A platform's top plate rests on diagonals, but spans freely over each corner of the frame. This part props it on the left of a corner. Origin: machine axis on the floor; x outward through the corner, y sideways, z up, in mm.
- The plate's underside is at z = 2351 and needs support at (700, −112).
- The nearest diagonal is a 100 square steel box, running along (−0.734, −0.424, 0.530). Its inner face is upright, 630 from the machine's axis, and faces away from the direction (0.5, −0.866, 0).
- The prop may stand on that face at (751, −294, 2105), the middle of its width.
- It carries about 3.5 kN upright.
- The frame is stress relieved at 600 °C, so no closed space may remain.
- 108 a year.

The two points are 310 mm apart, so a straight strut does it, at 52° to the floor. Upright 3.5 kN becomes 4.4 kN along it. A 50 mm square box with 4 mm walls, in S355, has some 700 mm² and sees about 6 MPa. It is sawn and welded like the rest of the frame.

The ends are the awkward part. The upper one is cut level, to lie under the plate. The lower one is cut to the diagonal's upright face, which the strut meets at 36°. I turn the section about its own axis until two of its walls run parallel with the diagonal. Their welds then follow the diagonal's length in straight lines.

A 4 mm hole, 150 mm up from the foot, vents the closed tube.

The model, in CadQuery:

```python
"""Left brace. It is drawn lying along x, with its origin in the middle of its foot; LEFT_BRACE.place takes it to its place in the machine."""

import math
import cadquery as cq

BOX = 100
VENT_D = 4  # every hollow of the frame is vented for welding and stress relief
FRAME_Z = 1723
FRAME_TOP = FRAME_Z + BOX
DIAGONAL_R, DIAGONAL_HEEL, DIAGONAL_SLOPE = 680, 860, 32
BRACE, BRACE_WALL, BRACE_CORNER, BRACE_FOOT_Z, BRACE_TOP = 50, 4, 6, 2105, (700, 112)
TOP_Z = 2351


def hollow_square(length, w, h, wall, corner):
    hollow = cq.Workplane().box(length, w - 2 * wall, h - 2 * wall).edges("|X").fillet(corner - wall)
    return cq.Workplane().box(length, w, h).edges("|X").fillet(corner).cut(hollow)


class Member:
    """A sawn length of section. It lies along the x of `frame`, between two planes whose normals point away from it."""

    def __init__(self, frame, start, end):
        self.place = frame.location
        self.ends = [
            cq.Plane(frame.toLocalCoords(p.origin), normal=frame.toLocalCoords(frame.origin + p.zDir))
            for p in (start, end)
        ]

    def saw(self, section):
        for end in self.ends:
            section = section.cut(cq.Workplane(end).rect(10000, 10000).extrude(5000))
        return section


def flipped(v):
    return cq.Vector(v.x, -v.y, v.z)


def mirrored(plane):
    return cq.Plane(flipped(plane.origin), normal=flipped(plane.zDir))


def in_corner(r, s):
    """A point of the side that lies 60 degrees clockwise of a corner, in that corner's coordinates, mirrored to +y."""
    a = math.radians(60)
    return (r * math.cos(a) + s * math.sin(a), r * math.sin(a) - s * math.cos(a))


SLOPE = math.radians(DIAGONAL_SLOPE)
RISE = cq.Vector(0, -math.cos(SLOPE), math.sin(SLOPE))  # the diagonal on a side's +y
UNDER_TOP = cq.Plane((0, 0, TOP_Z))


def diagonal_y(z, across):
    """How far to the side a diagonal is at height z: `across` is 0 on its lower face and BOX on its upper one."""
    return DIAGONAL_HEEL + across / math.sin(SLOPE) - (z - FRAME_TOP) / math.tan(SLOPE)


INNER_R = DIAGONAL_R - BOX / 2
INNER_FACE = cq.Plane((*in_corner(INNER_R, 0), 0), normal=(*in_corner(1, 0), 0))  # of the diagonal on a corner's +y


def left_brace():
    foot = cq.Vector(*in_corner(INNER_R, diagonal_y(BRACE_FOOT_Z, BOX / 2)), BRACE_FOOT_Z)
    way = (cq.Vector(*BRACE_TOP, TOP_Z) - foot).normalized()
    square = way.cross(cq.Vector(*in_corner(0, RISE.y), RISE.z))  # its section lines up with the diagonal
    return Member(cq.Plane(flipped(foot), flipped(way), flipped(square)), mirrored(INNER_FACE), UNDER_TOP)


LEFT_BRACE = left_brace()

tube = LEFT_BRACE.saw(hollow_square(3000, BRACE, BRACE, BRACE_WALL, BRACE_CORNER))
vent = cq.Workplane("XY", origin=(3 * BRACE, 0, BRACE / 2)).circle(VENT_D / 2).extrude(-BRACE_WALL)

result = tube.cut(vent)
```
